This piece closes the top of a sliding socket column and passes the user's 150 N upward pull into it; 50,000 are needed a year. Heights are from the column's sawn upper end, positions from its axis: four 2.9 mm screws enter the column at 28.3 mm out and 19.3 ahead, and at 27 out and 19 behind; a 4 mm handle shaft lies 5 mm left at a height of 6.85 mm, under a steel plate whose four 9.5 mm long screws stand 7.5 mm either side of the shaft and 15 mm ahead and behind; and a bonded disc lies at 10.1 mm and takes a 200 N palm. Sunk, the piece lands on rib tops 3.5 mm below the column's end, in a 94 mm bore, while a ring 3 mm thick and 42.5 mm in inner radius needs a free channel round the disc's support. The ring's left half is the handle, and two levers on its shaft, 8 mm wide and 33 mm ahead and behind, must stop it after 100°. The right half is a fixed trim arc, whose two ears, 6.5 mm wide and 2 mm thick, are held by the right-hand column screws with their undersides at 4.85 mm. The disc has a finger's notch in its left edge, 28 mm wide and 19 mm deep, which its support must follow. Live parts lie below, and the handle's metal must stay apart from them.

The piece must carry load, insulate and resist flame, so it is moulded in ABS V0, then painted.

A 2 mm deck sits on the column, and its skirt, 93.4 mm across, leaves 0.3 mm to the bore and lands on the ribs. An 80 mm hub with a 1.6 mm wall and cross ribs holds up the disc and leaves the ring's channel outside it. Seats 4.3 mm wide take the shaft.

The plate's four screws each pull 150 / 4 = 38 N. They bite in 5.8 mm bosses that are blind, so none of them passes through to the live side. Two ribs, 1.4 mm thick and 7 mm deep, tie these bosses together under the deck and centre the cover sideways in the column with 0.15 mm of play; fore and aft the four column screws place it, with 0.2 mm of play in their holes. The deck round the bosses is the part to try first at 150 N.

The model, in FreeCAD:

```python
"""Top cover. The deck's top lies on z = 0, the column's sawn end on z = -2; ahead is -y."""

from math import atan2, degrees, hypot, radians, tan
import FreeCAD as App
import Part
from FreeCAD import Vector

DRAFT = 0.6  # degrees, on hidden and guiding faces
LEAN = tan(radians(DRAFT))
SKIN = 2  # wall of covers and panels
RIB = 1.3  # inner walls and ribs
PILOT, CLEAR, BOSS, SHORT_SCREW = 2.3, 3.3, 5.8, 9.5  # for ST2.9 tapping screws
PROFILE_WALL = 1.2
HALF_W = 33
BACK_R = 35.5
PORTS = [(side * x, y) for side in (1, -1) for x, y in ((28.3, -19.3), (27, 19))]
COVER_D, COVER_H, CHANNEL_H = 93.4, 5.5, 9.5
ARC_D, ARC_T, ARC_H, PIVOT_X = 91, 3, 9.3, 5
PIVOT_Z = CHANNEL_H - ARC_H / 2
LEVER_W = 8
LEVER_Y = 33
SHAFT_D = 4
SHAFT_PLAY = 0.15
EAR_W = 6.5
EAR_T = 2
HUB_D = 80
HUB_WALL = 1.6
DISC_D = 83.6
DISC_T = 1.4
FINGER_W = 28
FINGER_DEEP = 19
HUB_H, HUB_RIBS = CHANNEL_H - DISC_T, 28  # a rib on each side of the shaft
HAT_FEET, HAT_SLOT = (7.5, -7.5), (19, 2.2)  # a short rib of the cover stands through each foot
HAT_HOLES = [(x, y) for x in HAT_FEET for y in (15, -15)]
SHORT_RIBS = [*(x - PIVOT_X for x in HAT_FEET), 24]

X_AXIS, Z_AXIS = Vector(1, 0, 0), Vector(0, 0, 1)


def cored(mouth, depth):
    """A moulded hole that narrows from z = 0 downward."""
    return Part.makeCone(mouth / 2, mouth / 2 - depth * LEAN, depth, Vector(), -Z_AXIS)


def tapered(length, width, height, lean):
    """A bar, centred on the origin, that narrows from z = 0 upward."""
    x, y, d = length / 2, width / 2, height * lean
    bar = Part.makeWedge(-x, 0, -y, -y + d, -x + d, x, height, y, y - d, x - d)
    return bar.rotated(Vector(), X_AXIS, 90)


def notched(inset, top_inset):
    """The hub's round with the finger's notch at its left, both drawn in by the insets."""
    low, high = FINGER_W / 2 + inset, FINGER_W / 2 + top_inset
    tip = Part.makeCone(low, high, HUB_H, Vector(), Z_AXIS, 180).rotated(Vector(), Z_AXIS, -90)
    section = Part.makePolygon(
        [
            Vector(0, -low, 0),
            Vector(0, low, 0),
            Vector(0, high, HUB_H),
            Vector(0, -high, HUB_H),
            Vector(0, -low, 0),
        ]
    )
    notch = tip.fuse(Part.Face(section).extrude(Vector(-FINGER_DEEP, 0, 0)))
    notch = notch.translated(Vector(FINGER_DEEP - FINGER_W / 2 - DISC_D / 2, 0, 0))
    return Part.makeCone(HUB_D / 2 - inset, HUB_D / 2 - top_inset, HUB_H).cut(notch)


rim, seat = COVER_D / 2, SHAFT_D / 2 + SHAFT_PLAY
screws = [(x - PIVOT_X, y) for x, y in HAT_HOLES]

cover = notched(0, HUB_H * tan(radians(1)))
cover = cover.cut(notched(HUB_WALL + 0.05, HUB_WALL - 0.1))

# ribs under the disc
long_rib = tapered(RIB + 0.1, HUB_D, HUB_H, LEAN)
short_rib = tapered(RIB + 0.1, HAT_SLOT[0] - 2, HUB_H, LEAN)
ribs = [long_rib.translated(Vector(side * HUB_RIBS / 2 - PIVOT_X, 0, 0)) for side in (1, -1)]
ribs += [short_rib.translated(Vector(x, 0, 0)) for x in SHORT_RIBS]
rib_r = HUB_D / 2 - HUB_WALL / 2
rib_room = Part.makeCone(rib_r, rib_r - HUB_H * LEAN, HUB_H)
cover = cover.multiFuse([rib.common(rib_room) for rib in ribs])

# seats of the handle's shaft
arc = Part.Arc(Vector(-seat, 0, 0), Vector(0, 0, -seat), Vector(seat, 0, 0)).toShape()
flanks = Part.makePolygon(
    [
        Vector(seat, 0, 0),
        Vector(seat + 0.1, 0, 5),
        Vector(-seat - 0.1, 0, 5),
        Vector(-seat, 0, 0),
    ]
)
shaft_room = Part.Face(Part.Wire([arc, *flanks.Edges])).extrude(Vector(0, 2 * rim, 0))
cover = cover.cut(shaft_room.translated(Vector(-PIVOT_X, -rim, PIVOT_Z)))

# gaps for the trim arc's ears
for x, y in PORTS[:2]:
    gap = tapered(12, EAR_W + 1, HUB_H, -tan(radians(1)))
    gap = gap.translated(Vector(hypot(x, y) + 12 / 2, 0, 0))
    cover = cover.cut(gap.rotated(Vector(), Z_AXIS, degrees(atan2(y, x))))

wall = Part.makeCone(rim, rim - 0.15, COVER_H, Vector(0, 0, -COVER_H))
wall = wall.cut(
    Part.makeCone(rim - SKIN + 0.2, rim - SKIN, COVER_H - SKIN, Vector(0, 0, -COVER_H))
)
wall = wall.makeFillet(1, [e for e in wall.Edges if e.BoundBox.ZMin > -SKIN - 0.1])
cover = cover.fuse(wall)

ear_post = Part.makeCone(EAR_W / 2, EAR_W / 2 - 0.1, PIVOT_Z - EAR_T)
cover = cover.multiFuse([ear_post.translated(Vector(x, y, 0)) for x, y in PORTS[:2]])
cover = cover.fuse(
    Part.makeBox(
        2, 8, CHANNEL_H - ARC_H, Vector(ARC_T / 2 - ARC_D / 2 - 2 / 2, -8 / 2, 0)
    )  # the handle's rest
)

# stops of the shaft's levers
stop = Part.makeBox(4, LEVER_W + 1, 2.8, Vector(-PIVOT_X - SHAFT_D / 2 - 4, -(LEVER_W + 1) / 2, 0))
cover = cover.multiFuse(
    [stop.translated(Vector(0, side * (LEVER_Y + 0.5), 0)) for side in (1, -1)]
)

# blind, so that the handle's metal stays out of the room of the live parts
boss = cored(BOSS, SHORT_SCREW)
cover = cover.multiFuse([boss.translated(Vector(x, y, -SKIN)) for x, y in screws])

# ribs that carry the handle's pull, and centre the cover sideways in the profile
inset = PROFILE_WALL + 0.15
rib_y = HAT_HOLES[0][1]
pull_rib = tapered(2 * (HALF_W - inset), RIB + 0.1, 7, LEAN).rotated(Vector(), X_AXIS, 180)
back_room = cored(2 * (BACK_R - inset), 7)  # the profile's back is round
back_rib = pull_rib.translated(Vector(0, rib_y, 0)).common(back_room)
front_rib = pull_rib.translated(Vector(0, -rib_y, 0))
cover = cover.multiFuse([rib.translated(Vector(0, 0, -SKIN)) for rib in (back_rib, front_rib)])

pilot = cored(PILOT, SHORT_SCREW)
for x, y in screws:
    cover = cover.cut(pilot.translated(Vector(x, y, 0)))
port = cored(CLEAR + 0.15, PIVOT_Z + SKIN)
for x, y in PORTS:
    cover = cover.cut(port.translated(Vector(x, y, PIVOT_Z)))

result = cover.removeSplitter()
Part.show(result)
```
